Two of these carry the folding pull handle on the front of a power supply; 40,000 are needed a year.

- Seat: flat on the front wall. An M3 screw comes through from behind and stands 3.4 mm out of the wall, on the post's axis.
- Handle: a tongue 2.4 mm thick, with a round end of 2.5 mm radius, and beside it a wave washer that works at 0.5 mm. They turn on a spring pin 2 × 6 mm, which lies level, 9.6 mm from the wall.
- The handle swings in an upright plane, from hanging down to at least straight out.
- Pull: 80 N on the handle, 40 N on each post, straight out.
- Room: the case's top is 4 mm above the axis, and nothing may rise over it.
- It is handled often and in plain sight.

This is a bar-turning job: brass C360, 6.35 mm across, cut from stock bar so that the outside needs no turning, and nickel-plated for wear and looks. The radius of 3.2 mm stays below the case's top, and the pin's 6 mm lie inside the diameter.

A 3 mm slot takes tongue and washer, 2.9 mm together. It is open above and below so that the handle can swing, and one pass of a cutter makes it. Its floor is 3.5 mm behind the pivot, 1 mm clear of the tongue's round end.

The pin bears on about 1.5 mm of each cheek: 40 / (2 × 2 × 1.5) = 7 MPa, little for brass.

The M3 thread is 5.8 mm deep for a screw that enters 3.4 mm. Its core hole breaks through into the slot, so the screw cannot bottom before it clamps, and chips and plating fluid can get out. The post is 12.5 mm long, 2.9 mm beyond the pivot.

The model, in CadQuery:

```python
"""Post. Stands on z = 0; the slot is open along x and the pin lies along y."""

import cadquery as cq

M3 = 3
POST_D, POST_L, POST_SLOT, POST_SLOT_DEPTH, POST_THREAD = 6.35, 12.5, 3, 6.4, 5.8
PIVOT = 9.6
PIN_D = 2

post = cq.Workplane("XY").circle(POST_D / 2).extrude(POST_L).edges("%CIRCLE").chamfer(0.3)

slot = (
    cq.Workplane("XY", origin=(0, 0, POST_L))
    .rect(POST_D + 1, POST_SLOT)
    .extrude(-POST_SLOT_DEPTH)
)
pin = cq.Workplane("XZ", origin=(0, 0, PIVOT)).circle(PIN_D / 2).extrude(POST_D, both=True)
post = post.cut(slot).cut(pin)

# M3 for the screw from behind the wall; its core hole opens into the slot
thread = cq.Workplane("XY").circle(M3 / 2).extrude(POST_THREAD)
core = cq.Workplane("XY").circle(1.25).extrude(POST_THREAD + 0.8)
post = post.cut(thread).cut(core)

result = post
```
